Wanted: the bush that runs on a ball cage and keeps the upper half of a stamping die in line. z 0 is the upper shoe's working face, with z positive into the shoe.

The shoe offers a 45.00 mm bore, open up to the ram at z 50. The bush must take its exact position from the guide post, because four bores and four posts never agree perfectly.

The post is 30.00 mm in diameter. Between post and bush roll 3 mm balls, which need 0.015 mm of preload on the diameter. The post's top is at z 42 with the die shut and only z 2 at the top of a 40 mm stroke; the guide must stay well engaged there. A stopper cap on the post, 35 mm across, enters the bush as the die shuts.

Below the shoe, a stack of plates comes within 26 mm of the nearest post's axis. Cutting forces do not pass through the guides. Speed peaks at 0.38 m/s on a film of light oil. 80 pieces a year.

If the bush ended at the shoe's face, the post would be only 2 mm inside it at the top of the longest stroke. I let it reach 22 mm below the face, which makes 24 mm.

The bore is 30 + 2 x 3 - 0.015 = 35.985 mm. It runs through at one diameter, so the 35 mm stopper cap passes with about 0.5 mm a side. Balls under preload need a hard track, so the bush is 100Cr6, turned, hardened to 60 HRC, and ground inside and out.

The seat is 44.97 mm in diameter and 48 mm long. The 0.03 mm of room in the shoe is for retaining compound, which cures with the post in place; a press fit would force the bush onto the bore's position instead.

The lower part is 48 mm across. Its shoulder stops on the shoe's face, and it stays 2 mm clear of the plates. An undercut at the shoulder gives the grinding wheel its run-out, and 1 mm chamfers lead the balls in.

The part in OpenSCAD (millimetres):

```openscad
// Guide bush. Here z = 0 is its lower end; the shoe's working face is at z = BUSH_H.

$fn = 96;

BOND = 0.03;
LEAD_IN = 1;
ROOT_R = 0.5;  // roots of hardened pieces, and run-outs at ground shoulders
UNDERCUT_W = 2;
POST_D = 30;
BALL_D = 3;
PRELOAD = 0.015;  // of the balls, on the diameter
BUSH_BORE = POST_D + 2 * BALL_D - PRELOAD;
BUSH_D = 48;
BUSH_H = 22;
BUSH_SEAT_D = 45;
BUSH_SEAT = 48;

// Section of the groove above a shoulder, x being the radius.
module undercut(d, shoulder) {
    translate([d / 2 + ROOT_R, shoulder + UNDERCUT_W / 2])
        offset(r = ROOT_R)
            offset(delta = -ROOT_R)
                square(UNDERCUT_W, center = true);
}

module bush() {
    bore_r = BUSH_BORE / 2;
    flange_r = BUSH_D / 2;
    seat_r = (BUSH_SEAT_D - BOND) / 2;
    top = BUSH_H + BUSH_SEAT;

    rotate_extrude()
        difference() {
            polygon([
                [bore_r + LEAD_IN, 0],
                [flange_r - LEAD_IN, 0],
                [flange_r, LEAD_IN],
                [flange_r, BUSH_H],
                [seat_r, BUSH_H],
                [seat_r, top - LEAD_IN],
                [seat_r - LEAD_IN, top],
                [bore_r + LEAD_IN, top],
                [bore_r, top - LEAD_IN],
                [bore_r, LEAD_IN]
            ]);
            undercut(BUSH_SEAT_D, BUSH_H);
        }
}

bush();
```
